Between the shoulder and elbow of a small robot arm we need a straight spacer, 80 mm long. At each end a 2 mm plate is held by four M2.5 × 8 screws on a 12 mm square, centred on the bar's axis. At worst the arm lifts 0.5 kg at full stretch, which bends the shoulder end with 3 N m. One flank carries a stick-on cable clip 22 mm from the shoulder end and a stick-on box, 20 × 12 mm, at 52 mm. The plates are 24 mm wide or more, and the bar should not stand out past them. Every gram here loads the shoulder's motor. The arm works outdoors in dry weather. Yearly need: five.

A hollow square section suits this: light, stiff both ways, flat for the clip, and with metal in the corners where the screws go. I take a stock 20 mm profile in 6063, so the only work is to saw it to 80 mm, drill and tap the ends and anodise it black. Milling a bar from solid would cost more time for the same result.

The profile has an 11 mm bore with cross-shaped slots, which removes weight from the middle and leaves the corners solid. Shallow grooves run along the flanks.

Each end has four M2.5 threads, 7.5 mm deep; the screws reach 6 mm into them. When 3 N m bends the joint it tips about the profile's edge, with the screws 4 and 16 mm away. The far pair then pulls with about 88 N a screw.

The model, in FreeCAD:

```python
"""Upper arm bar."""

import FreeCAD as App
import Part
from FreeCAD import Vector

UP = Vector(0, 0, 1)
DOWN = Vector(0, 0, -1)
PITCH = {2: 0.4, 2.5: 0.45, 3: 0.5, 4: 0.7, 5: 0.8, 6: 1, 10: 1.5}
FORK_LONG = 28
ELBOW_BRACKET_LONG = 20
BAR_SIDE, BAR_SCREW_OFF, BAR_BORE_D, BAR_THREAD = 20, 6, 11, 7.5
UPPER_LONG = 128
UPPER_BAR_LONG = UPPER_LONG - FORK_LONG - ELBOW_BRACKET_LONG

SQUARE = [(x, y) for x in (-BAR_SCREW_OFF, BAR_SCREW_OFF) for y in (-BAR_SCREW_OFF, BAR_SCREW_OFF)]


def tap(mouth, out, d, deep):
    """Blind tapped hole: the thread so deep, the core hole 2.5 pitches further, then the drill's point."""
    core, further = (d - PITCH[d]) / 2, 2.5 * PITCH[d]
    into = out * -1
    thread = Part.makeCylinder(d / 2, deep, mouth, into)
    drill = Part.makeCylinder(core, further, mouth + into * deep, into)
    point = Part.makeCone(core, 0, 0.6 * core, mouth + into * (deep + further), into)
    return thread.fuse(drill).fuse(point)


def slot(overall, width, height):
    """A slot along x, centred on the origin, extruded up."""
    r = width / 2
    c = overall / 2 - r
    edges = [
        Part.LineSegment(Vector(-c, -r, 0), Vector(c, -r, 0)).toShape(),
        Part.Arc(Vector(c, -r, 0), Vector(c + r, 0, 0), Vector(c, r, 0)).toShape(),
        Part.LineSegment(Vector(c, r, 0), Vector(-c, r, 0)).toShape(),
        Part.Arc(Vector(-c, r, 0), Vector(-c - r, 0, 0), Vector(-c, -r, 0)).toShape(),
    ]
    return Part.Face(Part.Wire(edges)).extrude(Vector(0, 0, height))


def bar(long):
    """A length of the stock profile."""
    body = Part.makeBox(BAR_SIDE, BAR_SIDE, long, Vector(-BAR_SIDE / 2, -BAR_SIDE / 2, 0))
    body = body.makeFillet(2.5, [e for e in body.Edges if abs(e.Length - long) < 1e-6])
    groove = Part.makeCylinder(2.5, long, Vector(BAR_SIDE / 2 + 1.7, 0, 0))
    for turn in (0, 90, 180, 270):
        body = body.cut(groove.rotated(Vector(0, 0, 0), UP, turn))
    body = body.cut(Part.makeCylinder(BAR_BORE_D / 2, long))
    for turn in (0, 90):
        body = body.cut(slot(15, 5, long).rotated(Vector(0, 0, 0), UP, turn))
    return body.removeSplitter()


long = UPPER_BAR_LONG

part = bar(long)
for z, out in ((0, DOWN), (long, UP)):
    for x, y in SQUARE:
        part = part.cut(tap(Vector(x, y, z), out, 2.5, BAR_THREAD))

result = part
Part.show(result)
```
